A pool cleaner's water turbine needs its middle housing; 30,000 a year. Datum: turbine centre, x along the shaft, y rearward, z up.

- Below: a flange at z 0. 3.5 mm screws at x ±43, y 72 and −49; x ±52 and ±96.5, y ±21.5.
- Shaft: 21 mm bearings at x ±36 to 41 and ±96.3 to 101.3, to be held down; 26.3 mm gears inboard of the outer pair. A gearbox on each side begins at x ±101.4 and takes the outer bearing's thrust.
- Hub: 46 mm ball, 31 mm wide. Its four fan vanes (±35°, rigid to 44 mm, soft to 54 mm, 3.4 mm thick) swing 90°. They rise flat behind the hub. You turn them edge-on to return in front, passing little water.
- Above: a dome, 119 mm across and 74 mm wide, seated at z 3.5, with a 26.2 mm notch round the shaft in each side. Its knuckles, out to x ±27, hinge on a 4 x 60 mm pin at y 90, z 8, pulling up 85 N.
- A 6.5 mm spring along y, ending at y −61.5, z 0.
- Float screws, 3.5 mm, at x ±66, z 31.

Sandy, chlorinated water.

Every vane rubs on this part once a turn, so it is plain acetal: glass fibre would scour the vanes. It is moulded with an upward draw, and two pins form the hinge holes.

The base is a 3.5 mm plate with two openings. Behind the hub a wide one lets a vane rise flat. In front is a slot 10 to 14 mm wide, which still passes a vane 15° off edge-on. A curved fence leads each vane into it. The fence stops at 42.5 mm radius, so it touches the rigid part and never the soft rim.

Arched covers run out along the shaft. They cap the bearings and clear the gears. A 2 mm lip surrounds the dome's foot.

The hinge pulls 18 mm behind the rear screws. Across the plate there, less the holes, that is 85 × 18 / 180 mm³ = 8.5 MPa. The hinge lugs are about 3.5 mm thick at the pin, with 3.96 mm holes that grip the pin. Two posts rise to the float screws.

The part in CadQuery (millimetres):

```python
"""Middle housing. It holds the drive line down, parts the water's two ways and carries the dome's hinge."""

import math
import cadquery as cq

WALL = 3.5
BOSS_D, PILOT_D, CLEAR_D = 7.2, 2.8, 3.9  # for 3.5 mm thread-forming screws
LINE_Y, LINE_Z = -4, 112  # the turbine's centre in the whole cleaner, where HINGE, SPRING_Y and FLOAT_SCREW are measured too; the part is built about that centre
BEARING_W = 5
SEAT_R = 10.48
BEVEL_SEAT = 16.3
HUB_R = 23
HUB_SEAT = 36
VANE_CORE_R = 44
CHAMBER_R, CHAMBER_X = 56, 33.3
SLOT = [(4.5, 0), (4.5, 0.5 - CHAMBER_R), (-9.5, 0.5 - CHAMBER_R), (-9.5, -40), (-5.5, -22), (-5.5, 0)]  # it passes a vane that is still 15 degrees off edge-on
RAMP = [(24, 21), (12.4, 4), (5.7, -11), (3.7, -22), (3.4, -33), (3.4, -44)]
SHROUD_WALL = 2.1
SCRUBBER_X = 80
HOUSING_NOSE, HOUSING_TAIL, HOUSING_SCREWS = -70, 77, [(43, 72), (43, -49)]  # the rear screws stand beside the dome's hinge, and take its pull
ARM_SCREWS = [(52, 21.5), (52, -21.5), (96.5, 21.5), (96.5, -21.5)]
FLOAT_SCREW = (66, 143)  # x and z
HINGE = (86, 120)
HINGE_LUG = 27.3
LUG_BACK = 4.4
SPRING_D = 6.5
SPRING_Y = (-76.5, -65.5)
HINGE_PIN = (4, 60)


def both_sides(half):
    """An outline from the corners of its right half."""
    return [*half, *[(-x, y) for x, y in reversed(half)]]


def peg(at, way, d, length, draft=0.5):
    """A pin, boss or hole that narrows from its root by the draft."""
    end_r = d / 2 - length * math.tan(math.radians(draft))
    return cq.Workplane(obj=cq.Solid.makeCone(d / 2, end_r, length, cq.Vector(*at), cq.Vector(*way)))


def arch(points):
    """A half section (x, radius) turned about X, from +y over the top."""
    return cq.Workplane("XY").polyline(points).close().revolve(180, (0, 0, 0), (1, 0, 0))


def pair(shape):
    """A feature and its twin on the left."""
    return shape.mirror("YZ", union=True)


def hub_bearing_room():
    return arch([(CHAMBER_X - 18, 0), (CHAMBER_X - 18, 8.4), (HUB_SEAT - 0.15, 8.4), (HUB_SEAT - 0.1, SEAT_R), (HUB_SEAT + BEARING_W + 0.1, SEAT_R), (HUB_SEAT + BEARING_W + 0.15, 8.4), (60, 8.4), (60, 0)])


def spring_pocket(r, grown=0):
    length = SPRING_Y[1] - LINE_Y - HOUSING_NOSE + grown
    return cq.Workplane("XZ", origin=(0, HOUSING_NOSE, 0)).circle(r).extrude(-length)


def cheek(depth):
    """The hump on each side of the hub that shrouds the vanes."""
    slab = (
        cq.Workplane("XZ", origin=(0, 50, 0))
        .polyline([(17.5 + depth, -1), (32.9 - depth, -1), (32.3 - depth, 41), (18.1 + depth, 41)])
        .close()
        .extrude(100)
    )
    return arch([(16, 0), (16, 20 - 1.6 * depth), (29.5, 38 - 1.6 * depth), (36, 38 - 1.6 * depth), (36, 0)]).intersect(slab)


def shaft_cover(depth):
    end = SCRUBBER_X + BEVEL_SEAT
    return arch([(31.5, 0), (31.5, 12.7 - depth), (42.5 + depth * 0.4, 12.7 - depth), (47 + depth * 0.4, 17 - depth), (end + 3.2 - depth, 17 - depth), (end + 3.6 - depth, 0)])


def bearing_cap():
    """It holds the outer bearing down; the gearbox's nose takes that bearing's thrust."""
    start = SCRUBBER_X + BEVEL_SEAT
    return arch([(start + 2, 0), (start + 2, 12.7), (start + BEARING_W - 0.2, 12.7), (start + BEARING_W, 0)])


def ramp():
    """The fence that turns each vane edge-on before it reaches the slot."""
    sections = []
    for z, g in ((0, 0.35), (44, -0.4)):
        near, far = (cq.Edge.makeSpline([cq.Vector(x + d, y - 0.3 * d, z) for x, y in RAMP]) for d in (-g, 2.6 + g))
        sections.append(
            cq.Wire.assembleEdges([
                near,
                cq.Edge.makeLine(near.endPoint(), far.endPoint()),
                far,
                cq.Edge.makeLine(far.startPoint(), near.startPoint()),
            ])
        )
    return cq.Workplane(obj=cq.Solid.makeLoft(sections)).intersect(cq.Workplane("YZ").sphere(VANE_CORE_R - 1.5))


def hub_room():
    slab = (
        cq.Workplane("XZ", origin=(0, 30, 0))
        .polyline([(-17.3, -1), (17.3, -1), (16.8, 30), (-16.8, 30)])
        .close()
        .extrude(60)
    )
    return cq.Workplane("YZ").sphere(HUB_R + 1).intersect(slab)


def wide_opening():
    """The wide way up behind the hub."""
    fan = [(17.4, 0), (17.8, 22.4), (32.3, 41.8), (32.3, 45.5), (17, CHAMBER_R - 0.5)]
    return cq.Workplane("XY").polyline(both_sides(fan)).close().extrude(WALL + 0.01).edges("|Z").edges(">Y").fillet(40)


def narrow_opening():
    """The narrow way down in front of the hub."""
    return cq.Workplane("XY").polyline(SLOT).close().extrude(WALL + 0.01)


def outer_seat():
    end = SCRUBBER_X + BEVEL_SEAT + BEARING_W
    return arch([(SCRUBBER_X, 0), (SCRUBBER_X, SEAT_R), (end + 5, SEAT_R), (end + 5, 0)])


def lip(grown):
    """The dome's foot, grown sideways."""
    plane = cq.Workplane("XY", origin=(0, 0, WALL))
    return plane.circle(CHAMBER_R + grown).extrude(2).intersect(
        cq.Workplane("XY", origin=(0, 0, WALL)).rect(2 * (CHAMBER_X + grown), 140).extrude(2)
    )


y, z = HINGE[0] - LINE_Y, HINGE[1] - LINE_Z
end = SCRUBBER_X + BEVEL_SEAT + 5

# the base plate; only its inner corners, beside the arms, stay sharp
plate = [(30, HOUSING_NOSE), (48, -54), (48, -27), (end, -27), (end, 27), (48, 27), (48, HOUSING_TAIL), (33, y + LUG_BACK)]
housing = (
    cq.Workplane("XY")
    .polyline(both_sides(plate))
    .close()
    .extrude(WALL)
    .edges("|Z")
    .filter(lambda e: abs(abs(e.Center().y) - 27) > 1 or abs(e.Center().x) > 50)
    .fillet(4)
)

# the lip round the dome's foot
housing = housing.union(lip(WALL + 2.6).cut(lip(WALL + 0.6)))

# the covers, the spring's boss and the ramp
upper_half = cq.Workplane("XY").box(400, 400, 200, centered=(True, True, False))
housing = (
    housing.union(pair(cheek(0)))
    .union(pair(shaft_cover(0)))
    .union(pair(bearing_cap()))
    .union(spring_pocket(5.8, 1.2).intersect(upper_half))
    .union(ramp())
)

# the float's screw posts
post = (FLOAT_SCREW[0], 0, FLOAT_SCREW[1] - LINE_Z)
housing = housing.union(pair(peg(post, (0, 0, -1), BOSS_D, post[2] - 15.5, -0.5)))
housing = housing.cut(pair(peg(post, (0, 0, -1), PILOT_D, post[2] - 17)))

# the hinge lugs
edge = [(CHAMBER_R - 1, 1), (y + LUG_BACK - 0.1, 1), (y + LUG_BACK - 0.2, z + 2), (y + 2, z + 4.5), (y - 3, z + 4.5), (CHAMBER_R - 1, WALL + 1.5)]
lug = cq.Solid.makeLoft([
    cq.Wire.makePolygon([cq.Vector(x + lean * w, v, w) for v, w in edge], close=True)
    for x, lean in ((HINGE_LUG - 0.1, 0.012), (HINGE_LUG + 3.6, -0.012))
])
housing = housing.union(pair(cq.Workplane(obj=lug)))

# the water's ways and the rooms under the covers
shaft_room = shaft_cover(2.2).intersect(
    cq.Workplane("XY", origin=(43.4, -20, 0)).box(70, 40, 20, centered=False)
)
housing = (
    housing.cut(wide_opening())
    .cut(narrow_opening())
    .cut(hub_room())
    .cut(pair(cheek(SHROUD_WALL)))
    .cut(pair(hub_bearing_room()))
    .cut(spring_pocket(SPRING_D / 2 + 0.3))
    .cut(pair(shaft_room))
    .cut(pair(outer_seat()))
)

# the hinge pin's hole and the screw holes
pin_hole = cq.Workplane("YZ", origin=(-35, y, z)).circle((HINGE_PIN[0] - 0.04) / 2).extrude(70)
screw_holes = cq.Workplane("XY").pushPoints(ARM_SCREWS + HOUSING_SCREWS).circle(CLEAR_D / 2).extrude(WALL)
housing = housing.cut(pin_hole).cut(pair(screw_holes))

result = housing
```
